- Carries two cell contacts of a toy as one wired unit, and keeps them from touching.
- It drops edgeways into a slot in the battery bay, 22.2 mm wide and 2.0 mm thick, narrowing to 1.8 mm at both ends, and stands on the slot's floor.
- Each contact is a bronze strip, 7 mm wide and 0.3 mm thick, lying flat on the part. Their centres are 14.6 mm apart.
- From the part's foot, each strip has a 1.7 mm hole at 5.4 mm and a solder eye, 1.2 mm across, at 10.2 mm.
- The contacts must not shift when cells press on them, and are fixed before soldering.
- 3 V, 0.4 A at most. Quantity: 50,000 a year.

The slot sets the stack: plate, strip and whatever holds the strip must stay under 1.8 mm, its thickness at the ends. Screws or clips are too thick. I use a 1 mm plate with two moulded studs, headed over hot. With the 0.3 mm strip and a 0.4 mm head that makes 1.7 mm.

The studs are 1.6 mm across and fit the strips' holes; their heads are 2.4 mm. The model shows them headed: the mould must make them plain and 1.2 mm tall, or the strips can't go on. One stud alone would let a strip turn. A raised block, 7.5 mm wide, therefore fills the 7.6 mm between the strips, guides an edge of each and keeps them apart.

The plate is 22 mm wide, for an easy fit in the slot. It is 8.4 mm high, so it ends 1.2 mm below the solder eyes. The iron's heat still runs down the bronze, and ABS softens near 100 °C. While a lead is soldered, a brass jaw, 2.5 mm high, must therefore press on the strip between the stud's head and the eye, where 3 mm lie free, and draw the heat off.

ABS moulds and heads over easily, and insulates 3 V without effort. The mould parts at the flat back.

The model, in CadQuery:

```python
"""Separator, with its studs headed over. Its back lies on z = 0, its foot on y = 0.

For the mould, set staked to False: the studs then stand plain, 1.2 mm tall.
"""

import cadquery as cq

PLAY = 0.05
WALL = 1.2
BAY_BOTTOM = 6
CELL_X = 7.3
STRIP_T = 0.3
STRIP_R = 0.6
CONTACT_W = 7
LEAF_PATH = [(6.4, 45), (1.4, 0)]
CONTACT_PATH = [(11, 90), (1.5, 75), *LEAF_PATH]
STAKE = (6.5, 1.6, 2.4, 0.4)  # the stud that holds a contact on the separator: distance from the strip's upper end, diameter, head's diameter and height
SEPARATOR = (22, 8.4, 1)
BAY_FLOOR = BAY_BOTTOM + WALL
SEATED = 0.12  # the mould's draft holds a contact this far off its walls
BETWEEN = 2 * CELL_X - CONTACT_W


def foot_top(path):
    return BAY_FLOOR + SEATED + STRIP_T + STRIP_R + path[0][0]


staked = True

wide, high, thick = SEPARATOR
down, d, head, cap = STAKE
studs_at = [(s * CELL_X, foot_top(CONTACT_PATH) - down - BAY_FLOOR - SEATED) for s in (1, -1)]

plate = cq.Workplane("XY").box(wide, high, thick, centered=(True, False, False)).edges("|Z").chamfer(0.4)
rib = cq.Workplane("XY", origin=(0, 0, thick)).box(
    BETWEEN - 2 * PLAY, high, STRIP_T + cap, centered=(True, False, False)
)
studs = (
    cq.Workplane("XY", origin=(0, 0, thick))
    .pushPoints(studs_at)
    .circle(d / 2)
    .extrude(STRIP_T + cap * (1 if staked else (head / d) ** 2))
)
part = plate.union(rib).union(studs)
if staked:
    heads = (
        cq.Workplane("XY", origin=(0, 0, thick + STRIP_T))
        .pushPoints(studs_at)
        .circle(head / 2)
        .extrude(cap)
    )
    part = part.union(heads)

result = part
```
